Please design the pinion that drives a servo's output gear. It is the most heavily loaded small gear in the train: 119 N at the teeth at stall, 210 rpm when free. Heights are from the underside of the wheel that it is pressed into.

- Its wheel, brass: bore 5.2, web from 0 up to 1.5. It must pass 0.35 N m into the pinion.
- Output gear: 44 teeth, module 0.4, shift -0.3, from 0.5 to 3.8 below, centre distance 11.4, ratio 44:13.
- Fixed pin: 1.5 mm, hardened, right through. The pinion turns on it.
- Above: a fixed thrust face, 3.6 across, at 1.75.
- Below: the end of another pinion, 2.8 across, at 4.0 below.

Leave 0.05 of grease film at each thrust face. Greased, inside a closed case. We build 500,000 servos a year with one each.

With only 13 teeth against 44, each pinion tooth works more than three times as often as the gear's, so it has to be the harder of the two. I turn it from C45, ream and hob it, then harden it. The stress is about 119 / (3.25 × 0.4 × 0.33) = 277 MPa. A shift of +0.3 thickens the roots and matches the gear's -0.3.

The teeth are 3.75 long below the wheel and cover all but 0.05 of the gear's face. They run on through the web as stubs turned down to 5.29, which bite into the 5.2 bore. That saves a key.

At each end a plain hub, 2.8 across and 0.2 high, takes the thrust, so no tooth end rubs on its neighbour. The bore is 1.55, a running fit on the 1.5 pin, with a 0.1 chamfer at one mouth.

CAD program (build123d, mm):

```python
"""Third pinion, drawn upside down: Z runs down from the end of its upper hub, which lies 1.7 above the wheel's underside."""

from collections import namedtuple
from math import acos, cos, pi, radians, sin, tan
from build123d import *

DECK_Z = 24.8
THRUST_PAD = 0.15
Teeth = namedtuple("Teeth", "count module shift backlash")
PRESSURE_ANGLE = 20
PINION_3 = Teeth(13, 0.4, 0.3, 0.05)
END_PLAY, END_FLOAT = 0.05, 0.15  # grease film at each thrust face, and the whole float on each axis
PASSING = 0.25  # left between gears that overlap in plan when they have floated toward each other
PIN_BORE = 1.55  # running bore of the pinions, reamed H7
BORE_CHAMFER = 0.1  # at the mouth of each pinion's bore
HUB_D, HUB_HIGH = 2.8, 0.2  # plain thrust hub at each end of a pinion, inside its tooth roots
STUB_GRIP, STUB_CHAMFER = 0.09, 0.15  # a pinion's turned-down teeth bite into its wheel
WHEEL_1_WIDE = 1
WHEEL_2_WIDE = 1.2
WHEEL_3_WIDE = 2
WHEEL_3_BORE = 5.2
DISH_DEEP = 0.5
OUTPUT_WIDE = 3.3
GEAR_1_Z = DECK_Z + THRUST_PAD + END_PLAY + HUB_HIGH
GEAR_2_Z = GEAR_1_Z + WHEEL_1_WIDE + END_FLOAT + PASSING
PINION_1_TOP = GEAR_2_Z + WHEEL_2_WIDE
OUTPUT_Z = PINION_1_TOP + END_FLOAT + PASSING
PINION_3_Z = PINION_1_TOP + 2 * HUB_HIGH + END_PLAY
WHEEL_3_Z = OUTPUT_Z + OUTPUT_WIDE + END_FLOAT + PASSING + 2 * END_PLAY
PINION_3_WIDE, WHEEL_3_HUB = WHEEL_3_Z - PINION_3_Z, WHEEL_3_WIDE - DISH_DEEP
UP = (Align.CENTER, Align.CENTER, Align.MIN)


def level(z):
    return Plane.XY.offset(z)


def tip_diameter(teeth):
    return teeth.module * (teeth.count + 2 + 2 * teeth.shift)


def tooth_outline(teeth):
    """Involute teeth, the first centred on +X."""
    pressure = radians(PRESSURE_ANGLE)
    pitch = teeth.module * teeth.count / 2
    base, tip = pitch * cos(pressure), tip_diameter(teeth) / 2
    root = tip - 2.25 * teeth.module
    thick = teeth.module * (pi / 2 + 2 * teeth.shift * tan(pressure)) - teeth.backlash
    start = max(base, root)

    def flank(r, side, middle):
        roll = acos(min(base / r, 1))
        angle = middle + side * (thick / (2 * pitch) + tan(pressure) - pressure - tan(roll) + roll)
        return r * cos(angle), r * sin(angle)

    radii = [start + (tip - start) * k / 4 for k in range(5)]
    step = 2 * pi / teeth.count
    with BuildSketch() as outline:
        with BuildLine():
            for middle in (k * step for k in range(teeth.count)):
                for side in (-1, 1):
                    Spline([flank(r, side, middle) for r in radii])
                    if root < base:
                        Line(flank(root, side, middle), flank(base, side, middle))
                RadiusArc(flank(tip, -1, middle), flank(tip, 1, middle), -tip)
                RadiusArc(flank(root, 1, middle), flank(root, -1, middle + step), -root)
        make_face()
    return outline.sketch


teeth = PINION_3
wide = PINION_3_WIDE
wheel_bore = WHEEL_3_BORE
stub_long = WHEEL_3_HUB

stub_r, shoulder = (wheel_bore + STUB_GRIP) / 2, HUB_HIGH + stub_long
with BuildPart() as pinion:
    extrude(level(HUB_HIGH) * tooth_outline(teeth), stub_long + wide, dir=(0, 0, 1))
    with BuildSketch(Plane.XZ):
        outside = tip_diameter(teeth)
        Polygon((stub_r - STUB_CHAMFER, HUB_HIGH), (outside, HUB_HIGH), (outside, shoulder), (stub_r, shoulder), (stub_r, HUB_HIGH + STUB_CHAMFER), align=None)
    revolve(axis=Axis.Z, mode=Mode.SUBTRACT)
    Cylinder(HUB_D / 2, shoulder + wide + HUB_HIGH, align=UP)
    Hole(PIN_BORE / 2)
    Cone(PIN_BORE / 2 + BORE_CHAMFER, PIN_BORE / 2, BORE_CHAMFER, align=UP, mode=Mode.SUBTRACT)

result = pinion.part
```
